- Carries the ceramic ferrule of a fibre-optic plug, lets it spring back, and keeps it from turning. Positions run from the plug's nose (x = 0) toward the cord.
- Ferrule: 2.499 mm across, flat back at x = 8.4 at rest.
- Housing: front stop at x = 5.8, round a 3.0 mm hole. Behind it is a hexagonal pocket, 3.9 mm across flats, to x = 10.7. A 45° cone cuts the pocket's corners, from 3.75 mm across at the stop.
- Rear stop: a ring, 3.3 to 4.6 mm across, at x = 10.8. Travel is 1.0 mm.
- Spring: 1.95 mm inside, 2.85 mm outside, front end at x = 9.8; 8 to 11 N.
- PTFE guide tube, 1.72 × 1.52 mm, to be held on the back.
- A 0.9 mm buffered fibre is bonded inside, right up to the ferrule.
- Indoors; 400,000 a year.

The holder must slide without turning, so it is turned from 3.7 mm hexagon bar, which leaves 0.2 mm of play in the pocket and needs no milling. Free-cutting brass C360 suits the small bores; it is nickel plated.

The flange runs from x = 5.8 to 9.8, which gives the 1.0 mm of travel. A 45° cone on its front corners follows the pocket's. The ferrule is pressed 2.6 mm deep into a 2.48 mm seat, with 0.019 mm of interference, against a flat floor that sets the tip's position.

Behind the floor a 1.0 mm bore takes the 0.9 mm buffer and its epoxy, and a small funnel at the back leads the fibre in. The 1.85 mm stem centres the spring. The tail is 1.62 mm across, so the guide tube stretches by 0.1 mm and stays on; a cone down to 1.42 mm starts it. Seat and bore are cut in one chucking, so that they run true.

CAD program (CadQuery, mm):

```python
"""SC holder."""

import math

import cadquery as cq

FERRULE_MATED = 0.5
EDGE = 0.15
HOLDER_BORE = 1.0
HOLDER_FUNNEL_D = 1.25
LEAD_IN = 0.6  # cones on the flange and the tail
TUBE_BORE = 1.52
TUBE_GRIP = 0.1
SC_FERRULE_L = 10.5
SC_CATCH, SC_REACH = 5.4, 7.0  # reference plane, and the mated tip before it
SC_TIP = SC_CATCH - SC_REACH - FERRULE_MATED
SC_HEX, SC_FLANGE = 3.7, (5.8, 9.8)
SC_SEAT_D, SC_SEAT_END = 2.48, SC_TIP + SC_FERRULE_L  # the ferrule is pressed home
SC_STEM_D = 1.85
SC_TAIL = (11.5, 13.5)


def half_section(*corners):
    """Half the section of a round piece."""
    return cq.Workplane("XY").polyline([(x, d / 2) for x, d in corners]).close()


def tail(span, tube_bore):
    """The corners of a tail that takes a guide tube."""
    return (span[0], tube_bore + TUBE_GRIP), (span[1] - LEAD_IN, tube_bore + TUBE_GRIP), (span[1], tube_bore - TUBE_GRIP)


def fibre_way(front, seat_d, seat_end, tail_end):
    """The corners of a holder's bore: the ferrule's seat and its floor, the buffer's bore, and a funnel."""
    return ((front, 0), (front, seat_d + EDGE), (front + EDGE / 2, seat_d), (seat_end, seat_d), (seat_end, HOLDER_BORE),
            (tail_end - (HOLDER_FUNNEL_D - HOLDER_BORE) / 2, HOLDER_BORE), (tail_end, HOLDER_FUNNEL_D), (tail_end, 0))


def corner_chamfer(front, across):
    """The cone that leads a hexagon into its pocket."""
    return (front, across - EDGE), (front + LEAD_IN, across - EDGE + 2 * LEAD_IN)


def hexagon_flange(span, across, rotation=0):
    front, back = span
    radius = across / 2 / math.cos(math.radians(30))
    angles = [math.radians(rotation + 60 * i) for i in range(6)]
    cone = half_section(*corner_chamfer(front, across), (front, 2 * across)).revolve(360, (0, 0, 0), (1, 0, 0))
    return (
        cq.Workplane("YZ", origin=(front, 0, 0))
        .polyline([(radius * math.cos(a), radius * math.sin(a)) for a in angles])
        .close()
        .extrude(back - front)
        .cut(cone)
    )


front, back = SC_FLANGE
# stem for the spring, tail for the guide tube
stem = half_section(
    (back, 0), (back, SC_STEM_D), (SC_TAIL[0], SC_STEM_D), *tail(SC_TAIL, TUBE_BORE), (SC_TAIL[1], 0)
).revolve(360, (0, 0, 0), (1, 0, 0))
bore = half_section(*fibre_way(front, SC_SEAT_D, SC_SEAT_END, SC_TAIL[1])).revolve(360, (0, 0, 0), (1, 0, 0))

result = hexagon_flange(SC_FLANGE, SC_HEX, 30).union(stem).cut(bore)
```
